This part closes the right side of a patrol robot's electronics bay and carries the deck. Lengths run from the robot's middle, front negative; heights from the ground.

- Tray: its rim ends at 246, with M4 threads at height 239, lengths -205, -189, -38, -22, 189, 205.
- End plates at ±212: tabs with M4 threads at heights 270 and 298, lengths ±197. A board carrier has the same at -30.
- Deck: underside at 337. M4 screws come down 12.5 inboard of your outer face, at -150, -95, -5, 85, 150.
- Service cover: its back is 4 outside your face. It is held at -195, -30 and 195, by M6 at height 250 and M4 at 318, and squeezes an 8 wide foam seal.

A 190 x 72 board centred at 83.5, height 284, must pass out, and hands must reach a computer at -138 to -58. Load: 220 N fore and aft. Rain outside. 300 a year.

The wall must be a shear panel, a flat sealing face and a doorway at once. Laser-cut 2 mm 5052 with one fold does all three, powder-coated against rain.

Two windows 76 high give access: 197 long at the rear, so the 190 x 72 board passes, and 137 long at the front for the computer. Three posts 30 wide remain. With 220 N shared between them, each bends under 73 N x 38 mm = 2.8 N m, about 9 MPa on 300 mm³, so 2 mm is enough. Window corners have a 6 mm radius.

The top edge folds inward into a flange 22 deep and 360 long. It lies under the deck and has holes for pressed-in M4 nuts, as the deck's screws come from above. The cover's six points get holes for pressed-in standoffs, which fix the 4 mm gap. Screw holes to tray and tabs are 5 mm, half a millimetre over the usual clearance, to take up folding errors.

The foam keeps rain out of the windows only. The 2 mm wide bend reliefs at the flange's ends, and the 0.5 mm gap under the deck beyond them, lie outside it and open into the bay. Polyurethane sealer closes them at assembly, with the seams to tray, end plates and deck.

CAD program (build123d, mm):

```python
"""Right wall."""

from build123d import *

SIDES = (1, -1)
UP = (0, 0, 1)
ON_BASE = (Align.CENTER, Align.CENTER, Align.MIN)
THIN = 2
THICK = 3
CLEAR = {3: 3.4, 4: 4.5, 5: 5.5, 6: 6.6}  # clearance holes
CLINCH = {3: (4.2, 6.3, 1.5), 4: (5.4, 7.9, 2), 5: (6.4, 8.7, 2), 6: (8.7, 11, 4)}  # hole, body, height
STANDOFF = {3: (4.2, 8), 4: (7.1, 6), 6: (8.7, 6)}  # hole, and length from the sheet's far face
HULL_Y = 212
DECK_Z = 340
WAIST_X = 123
TRAY_TOP = 246
WALL_X, WALL_FOOT, WALL_FLANGE = WAIST_X + THIN, 232, (360, 22)  # the walls lap the tray and carry it up to the deck
WINDOWS_Y, WINDOW_Z, WINDOW_R = ((-182, -45), (-15, 182)), (TRAY_TOP, 322), 6
MULLION_Y, WINDOW_MIDDLE = (WINDOWS_Y[0][1] + WINDOWS_Y[1][0]) / 2, sum(WINDOW_Z) / 2
END_TAB_Y = 197
TAB_SCREWS_APART = 28
LAP_SCREWS_APART = 16
COVER_SCREWS_Y, COVER_SCREW_Z = (-195, MULLION_Y, 195), 250
SIGN_SCREW_Z = 318


def at(point, z=UP, x=None):
    """A place whose z axis points along z."""
    return Plane(point, x_dir=x, z_dir=z).location


def about(size, middle=0):
    return middle - size / 2, middle + size / 2


def on_wall(side, y, z):
    return at((side * WALL_X, y, z), (side, 0, 0))


LAP_SCREWS = {s: [on_wall(s, y, (WALL_FOOT + TRAY_TOP) / 2) for post in (-END_TAB_Y, MULLION_Y, END_TAB_Y) for y in about(LAP_SCREWS_APART, post)] for s in SIDES}
TAB_SCREWS = {(s, e): [on_wall(s, y, z) for z in about(TAB_SCREWS_APART, WINDOW_MIDDLE)] for s in SIDES for e, y in ((-1, -END_TAB_Y), (0, MULLION_Y), (1, END_TAB_Y))}
COVER_POSTS = {(s, d): [on_wall(s, y, z) for y in COVER_SCREWS_Y] for s in SIDES for d, z in ((6, COVER_SCREW_Z), (4, SIGN_SCREW_Z))}
HOOD_SCREWS, WALL_SCREWS = [[Pos(s * 112.5, y, z) for y in ys for s in SIDES] for ys, z in (((-95, -5, 85), DECK_Z + THICK), ((-150, 150), DECK_Z))]  # into the walls' flanges


def drill(places, d, depth=8, above=5):
    with Locations(*[place * Pos(0, 0, -depth) for place in places]):
        Cylinder(d / 2, depth + above, align=ON_BASE, mode=Mode.SUBTRACT)


def outline(points, plane=Plane.XY, radius=0):
    turning = sum(a[0] * b[1] - a[1] * b[0] for a, b in zip(points, [*points[1:], points[0]]))
    with BuildSketch(plane) as sketch:
        Polygon(*(points if turning > 0 else points[::-1]), align=None)
        if radius:
            fillet(sketch.vertices(), radius)
    return sketch.sketch


def panel(u, v, plane=Plane.XY, radius=0):
    return outline([(u[0], v[0]), (u[1], v[0]), (u[1], v[1]), (u[0], v[1])], plane, radius)


def folded(points, t, plane, radius=None):
    """The section of a folded sheet that lies to the left of a line through points."""
    line, radius = [Vector(p) for p in points], radius or t
    ways = [(b - a).normalized() for a, b in zip(line, line[1:])]
    lefts = [way.rotate(Axis.Z, 90) for way in (ways[0], *ways, ways[-1])]
    other = [p + (a + b) * t / (1 + a.dot(b)) for p, a, b in zip(line, lefts, lefts[1:])]
    with BuildSketch(plane) as section:
        Polygon(*line, *other[::-1], align=None)
        for k in range(1, len(line) - 1):
            outer, inner = (line[k], other[k]) if ways[k - 1].cross(ways[k]).Z > 0 else (other[k], line[k])
            fillet(section.vertices().sort_by_distance(inner)[0], radius)
            fillet(section.vertices().sort_by_distance(outer)[0], radius + t)
    return section.sketch


def flange(corner, out, up, width, height, t, relief=True):
    """A square edge flange. corner: the middle of its outer corner line; out: off the sheet's edge; up: along its leg."""
    plane = Plane(corner, x_dir=out, z_dir=Vector(out).cross(Vector(up)))
    notch = t if relief else 0
    extrude(panel((-2 * t - notch, 2 * t), (0, t), plane), width / 2 + notch, both=True, mode=Mode.SUBTRACT)
    extrude(folded([(-4 * t, 0), (0, 0), (0, height)], t, plane), width / 2, both=True)


def window(span, plane, rim=0):
    return panel((span[0] - rim, span[1] + rim), (WINDOW_Z[0] - rim, WINDOW_Z[1] + rim), plane, WINDOW_R + rim)


def make_left_wall():
    """The shear web between tray and deck, and the flat seat of the side gasket."""
    top, inside = DECK_Z - THICK, Plane.YZ.offset(WAIST_X)
    with BuildPart() as wall:
        extrude(panel(about(2 * HULL_Y), (WALL_FOOT, top - 0.5), inside), THIN)
        flange((WALL_X, 0, top), UP, (-1, 0, 0), *WALL_FLANGE, THIN)
        for span in WINDOWS_Y:
            extrude(window(span, inside), THIN, mode=Mode.SUBTRACT)
        drill(LAP_SCREWS[1] + TAB_SCREWS[1, -1] + TAB_SCREWS[1, 0] + TAB_SCREWS[1, 1], CLEAR[4] + 0.5)
        drill((HOOD_SCREWS + WALL_SCREWS)[::2], CLINCH[4][0], 10)
        for d in (4, 6):
            drill(COVER_POSTS[1, d], STANDOFF[d][0])
    return wall.part


with BuildPart() as wall:
    add(make_left_wall())
    mirror(about=Plane.YZ, mode=Mode.REPLACE)

result = wall.part
```
